The little finger of an artificial hand bends at its middle joint on a single pin, through 54 degrees and hundreds of times a day, in sweat and dust. A nylon fork, 12.2 mm wide outside and 6.8 mm inside, straddles a nylon tongue 6.2 mm wide, central in it; both are drilled to suit the pin, which must stay fixed in the fork, turn in the tongue and not stand out of the finger's sides. The closing cord presses the joint together with up to 173 N, and 100 pins are needed a year.

Nylon is the weak partner here, so the pin's diameter comes from the pressure in the fork. At 2.5 mm, with 1.6 mm of pin in each cheek, of which the chamfer takes 0.25 mm, 173 N gives 173 / (2 × 1.35 × 2.5) = 26 MPa. The pin itself bends with about 150 MPa, which stainless 303 carries, and that steel turns well and stands sweat fairly well.

The length is 10 mm. In a 12.2 mm finger that leaves each end about 1.1 mm below the surface, where it can't catch the user's clothes.

The pin is a turned cylinder with small chamfers, so that it starts into the drilled holes without shaving them. Its upper end is knurled, to bite into its cheek; a smooth pin could creep out of the nylon as the joint works. The knurl is straight, with 16 ridges rolled up to 2.6 mm across. It begins 1.5 mm from the end, which keeps it within the 1.6 mm of pin in that cheek, and stops 0.3 mm from the end, clear of the chamfer. That end goes in last, and the tongue turns on the smooth part.

The model, in build123d:

```python
"""Hinge pin 10."""

from functools import cache
from build123d import *

PZ = (0, 0, 1)
HINGE_PIN = 2.5
KNURL_D = 2.6  # over its ridges
KNURL_ENDS = (1.5, 0.3)  # from the pin's upper end: within the 1.6 of pin in the cheek, and clear of the chamfer


def outline(plane, points):
    """A polygon on a plane; a third number rounds that corner."""
    with BuildSketch() as sketch:
        Polygon(*[p[:2] for p in points], align=None)
        for p in points:
            if len(p) > 2:
                fillet(sketch.vertices().sort_by_distance((p[0], p[1], 0))[0], p[2])
    return plane * sketch.sketch


def turned(profile, at=(0, 0, 0), along=PZ, mode=Mode.ADD):
    """A profile of (radius, height) revolved about an axis."""
    frame = Plane(origin=at, z_dir=along)
    return revolve(frame.location * outline(Plane.XZ, profile), Axis(at, along), mode=mode)


def pin_profile(d, length):
    return [(0, 0), (0.4 * d, 0), (d / 2, d / 10), (d / 2, length - d / 10), (0.4 * d, length), (0, length)]


@cache
def make_hinge_pin(length):
    """Its upper end is knurled and bites into one cheek of the fork"""
    start, end = KNURL_ENDS
    with BuildPart() as pin:
        turned(pin_profile(HINGE_PIN, length))
        with BuildSketch() as ridges:
            for i in range(4):  # the corners of four squares make the 16 ridges
                RegularPolygon(KNURL_D / 2, 4, rotation=22.5 * i)
        extrude(Plane.XY.offset(length - start) * ridges.sketch, start - end, dir=PZ)
    return pin.part


result = make_hinge_pin(10)
```
